Each flank of the toy car's body has a round opening that should look like a black air intake but let nothing in. Your part fills it.

The opening is split by the seam between the upper and lower body shells. Distances are from the car's centreline, along the opening's axis. A groove of 7.3 mm radius runs from 33.1 to 34.5 mm. On both sides of it the bore has a radius of 6.2 mm, and the outer ring ends at 36 mm.

The part goes in while the body is open, with no tools, and must stay put when a child pokes it with a finger. It should not stand out beyond the ring, where it would scrape. We fit two to a car, 200,000 a year.

The groove is open while the body is apart, so a plain disc can drop into the lower half and be trapped by the upper. It needs no glue or screw.

The disc has a radius of 7.2 mm and is 1.2 mm thick, 0.1 mm clear of the groove all round. It overlaps the bore by 1 mm, which a finger has to push against. Being round, it fits at any angle.

A low raised centre, 6 mm in radius and 0.7 mm high, fills the visible bore with 0.2 mm to spare. Its face lies at 35.1 mm, 0.9 mm behind the ring, so the ring takes the scrapes.

I mould it in black ABS, which needs no paint. The gate is on the rim, where the groove hides its mark.

CAD program (CadQuery, mm):

```python
"""Intake. z points outward along the opening's axis; z = 0 is the disc's back face, 33.2 mm from the car's centreline."""

import cadquery as cq

INTAKE_BORE = 6.2
INTAKE_DISC = (7.2, 33.2, 1.2)


def make_intake():
    r, _, thick = INTAKE_DISC
    return (
        cq.Workplane("XZ")
        .polyline([
            (0, 0),
            (r, 0),
            (r, thick),
            (INTAKE_BORE - 0.2, thick),
            (INTAKE_BORE - 1, thick + 0.6),
            (0, thick + 0.7),
        ])
        .close()
        .revolve(360, (0, 0, 0), (0, 1, 0))
        .edges("%CIRCLE")
        .edges(">Z")
        .fillet(1)
    )


result = make_intake()
```
